An electric drive tilts the top of a patient trolley. Its lower eye is held between two identical lugs under a cross tube. Design the lug, 400 a year.

Zero is the axis of a 32 mm round tube that turns just beside the lugs; x points to the foot end, z up.
- Cross tube: 40 mm wide, 60 mm high, centred on x = 0, underside at z = 76 mm. The lugs are welded to it.
- Drive pin: a 12 mm bolt at x = −64, z = −60 mm.
- The drive's eye is 30 mm wide and needs 0.5 mm of play on each side.

The drive pushes the pin down with up to 6 kN, shared by the two lugs. Its line is close to vertical and swings about 5° during the movement. The lug must clear the turning tube by at least 5 mm.

The pin hangs 136 mm below the cross tube, with a turning tube in the direct path. A flat plate can simply bend round it, so I laser cut the lug from 7.94 mm S355, weld it on and powder coat it with the pin's hole masked.

The foot-side edge passes 25 mm from the round tube's axis, which leaves 9 mm clear. At the top the plate fits into the corner of the cross tube: 35 mm along its underside and 30 mm up its head-side face. Welds on two faces resist the bending from the offset pin.

The narrowest neck, just below the cross tube, is 31 mm wide. With 3 kN per lug acting up to 54 mm from its middle, bending and tension add up to about 140 MPa, against a yield of 355 MPa.

The boss has a 19 mm radius around a 12.3 mm hole, so almost 13 mm of steel surrounds the bolt.

The model, in FreeCAD:

```python
"""Tilt lug, drawn flat. Zero is the drive pin's axis, not the round tube's; x points to the foot end, y up."""

from math import acos, atan2, cos, dist, sin
import FreeCAD as App
import Part
from FreeCAD import Vector


class Tube:
    def __init__(self, w, h, wall):
        self.w, self.h, self.wall = w, h, wall


BASE_LONG = Tube(40, 60, 2.5)
SQUARE = Tube(40, 40, 2.5)
PLATE = 7.94
PIN_HOLE = 12.3
TILT_Z = 116
BOSS_R = 19
TILT_FRONT = (-64, -60)


def tangent(point, centre, radius, side):
    """Where a line from the point touches the circle."""
    a = atan2(point[1] - centre[1], point[0] - centre[0]) + side * acos(radius / dist(point, centre))
    return centre[0] + radius * cos(a), centre[1] + radius * sin(a)


def lug_outline(corners, pin, radius=BOSS_R):
    """Anticlockwise through the corners, then round a boss at the pin."""
    start = tangent(corners[-1], pin, radius, 1)
    end = tangent(corners[0], pin, radius, -1)
    points = [Vector(x, y, 0) for x, y in [end, *corners, start]]
    edges = [Part.LineSegment(a, b).toShape() for a, b in zip(points, points[1:])]
    edges.append(Part.Arc(points[-1], Vector(pin[0], pin[1] - radius, 0), points[0]).toShape())
    return Part.Wire(edges)


def from_pin(pin, *corners):
    return [(x - pin[0], z - pin[1]) for x, z in corners]


face, low = -BASE_LONG.w / 2, TILT_Z + SQUARE.h / 2 - BASE_LONG.h
corners = from_pin(TILT_FRONT, (face - 5, 0), (face - 3, 35), (face + 12, 48), (face + 35, low - 5), (face + 35, low), (face, low), (face, low + 30), (face - 6, low + 30), (face - 8, low - 4), (face - 35, low - 21))

plate = Part.Face(lug_outline(corners, (0, 0))).extrude(Vector(0, 0, PLATE))
hole = Part.makeCylinder(PIN_HOLE / 2, PLATE + 2, Vector(0, 0, -1))

result = plate.cut(hole).translated(Vector(0, 0, -PLATE / 2))
Part.show(result)
```
